Behind an opening in the side of a mobile robot's cabinet, staff find the battery isolator, a network socket, a key switch and the liquid filler, beside an ultrasonic sensor that looks out; this piece carries all five. The opening is 174 mm wide and 76 mm high, its middle 66 mm above the steel deck on which the piece stands. The cabinet's outer face lies 48 mm outside the piece's front, and nothing may stick out past it. Four fittings have 22 mm threaded necks: isolator (face 44 mm across, 30 long), socket (30, 12), sensor (28, 12) and key switch (29, 22). The filler has a 16 mm neck (24, 22). Each is held by a nut behind, up to 32 mm over its corners. Hands push with up to 100 N, and disinfectant may drip. Yearly need: 12.

Five fittings and a deck to stand on make an angle: an upright 200 mm wide and 125 mm high, with a 30 mm foot turned inward. The upright overlaps the opening by 13 mm at each end, so no gap shows beside it from straight ahead.

It is 3 mm S235, laser-cut, bent and powder coated against drips. A push of 100 N at key height, 84 mm up, bends the foot's corner with 8.4 N m; over 200 × 3²/6 = 300 mm³ that is 28 MPa.

The isolator, the largest, sits alone at one end at mid-height. The others form two columns, with 36 mm between upper and lower holes, which clears their faces and nuts. Holes are 22.3 and 16.3 mm. Two 3.4 mm holes in the foot, 160 mm apart, take M3 screws into the deck.

CAD program (OpenSCAD, mm):

```openscad
// Service plate.

$fn = 96;
eps = 0.01;

WAIST_LOW = 288;
PORT_AT = [125, 357];
SHEET_T = 3;
MID_DECK = WAIST_LOW + SHEET_T;
PANEL_HOLE = 22.3;
SERVICE_Y = -222;
SERVICE = [200, 125, 30];  // width, height, foot
SERVICE_HOLES = 160;
CLEAR_M3 = 3.4;

SERVICE_SCREWS = [for (dx = [-SERVICE_HOLES / 2, SERVICE_HOLES / 2]) [PORT_AT[0] + dx, SERVICE_Y + 20]];

// x, z, hole diameter
SERVICE_FITTINGS = [
    [-50, 0, PANEL_HOLE],  // Isolator
    [4, 18, PANEL_HOLE],   // Service socket
    [4, -18, PANEL_HOLE],  // Ultrasonic sensor
    [52, 18, PANEL_HOLE],  // Release switch
    [52, -18, 16.3],       // Fill coupling
];

// Points of an arc about c, from angle a to angle b.
function arc(c, r, a, b, n = $fn / 4) =
    [for (i = [0:n]) let (w = a + (b - a) * i / n) c + r * [cos(w), sin(w)]];

// A through hole, from the origin down z.
module hole(d, depth) {
    translate([0, 0, -depth - eps])
        cylinder(d = d, h = depth + 2 * eps);
}

// An angle of sheet that stands on z = 0: its upright's outer face is y = 0, and its foot points to +y.
module bent_angle(width, height, foot, t = SHEET_T) {
    bend = [2 * t, 2 * t];
    rotate([90, 0, 90])
        linear_extrude(width, center = true)
            polygon(concat(
                [[0, height]],
                arc(bend, 2 * t, 180, 270),
                [[foot, 0], [foot, t]],
                arc(bend, t, 270, 180),
                [[t, height]]
            ));
}

difference() {
    bent_angle(SERVICE[0], SERVICE[1], SERVICE[2]);

    for (f = SERVICE_FITTINGS)
        translate([f[0], 0, PORT_AT[1] + f[1] - MID_DECK])
            rotate([90, 0, 0])
                hole(f[2], SHEET_T);

    for (s = SERVICE_SCREWS)
        translate([s[0] - PORT_AT[0], s[1] - SERVICE_Y, SHEET_T])
            hole(CLEAR_M3, SHEET_T);
}
```
